- A latch hangs on the front of a portal beam and pulls down with 87 kN, 144 mm in front of the beam's web. This part stiffens the web from behind.
- Datum: centre of the beam's underside; "behind" is away from the latch.
- Web: 12 mm thick, back face 6 mm behind the datum, top edge 635 mm up and stiffened there.
- Bottom flange: 15 mm thick, reaching 100 mm behind.
- Latch screws: 28 mm to each side, 310 and 410 mm up. On the back they have 30 mm washers and nuts, which shift 5 mm up or down.
- Two clamp beams end against the web's back, 55 mm to each side of the middle.
- Steel structure, painted. Three a year.

87 kN at 144 mm is a moment of 12.5 kN m, which would bend a 12 mm web. The rib stands on the bottom flange and runs up the web to its top edge, 620 mm in all, so the moment becomes a pair of forces of about 20 kN at its ends.

It is cut from 20 mm S235 plate and welded in. That thickness leaves 3 mm to the washers on each side. With a square edge the rib would need fillet welds with legs of about 6 mm, and the washers would sit 3 mm onto them. So the edge against the web has a bevel of 8 mm at 45 degrees on both sides, from 280 to 440 mm above the underside; there the weld fills the bevels and stands out 2 mm at most, so the nuts can be fitted and shifted.

The rib is 94 mm deep, flush with the flange's edge, up to 450 mm above the underside, which is past both rows of screws. From there it tapers to 20 mm at the top, because the moment falls off. Taken alone, it is stressed most about 50 mm below the top: 1.0 kN m on a 20 x 40 mm section, 190 MPa. The web works with it and lowers that.

CAD program (build123d, mm):

```python
"""Latch rib."""

from build123d import *

PORTAL_W = 200
PORTAL_FLANGE = 15
PORTAL_WEB = 12
HUMP_TOP = 635
LATCH_RIB_T, LATCH_RIB_KNEE = 20, 450  # behind the web; it carries the latch's 87 kN at 144 from the web
LATCH_RIB_BEVEL, LATCH_RIB_BEVEL_Z = 8, (280, 440)  # filled by the weld, which stands out 2 at most beside the latch's washers


def outline(plane, *corners):
    with BuildSketch(plane) as shape:
        with BuildLine():
            Polyline(*corners, close=True)
        make_face()
    return shape.sketch


web, edge = -PORTAL_WEB / 2, -PORTAL_W / 2
corners = (web, PORTAL_FLANGE), (web, HUMP_TOP), (web - LATCH_RIB_T, HUMP_TOP), (edge, LATCH_RIB_KNEE), (edge, PORTAL_FLANGE)
with BuildPart() as rib:
    extrude(outline(Plane.XZ, *corners), amount=LATCH_RIB_T / 2, both=True)
    low, high = LATCH_RIB_BEVEL_Z
    for s in (-1, 1):
        side, root = s * LATCH_RIB_T / 2, s * (LATCH_RIB_T / 2 - LATCH_RIB_BEVEL)
        bevel = outline(Plane.XY.offset((low + high) / 2), (web, root), (web, side), (web - LATCH_RIB_BEVEL, side))
        extrude(bevel, amount=(high - low) / 2, both=True, mode=Mode.SUBTRACT)

result = rib.part
```
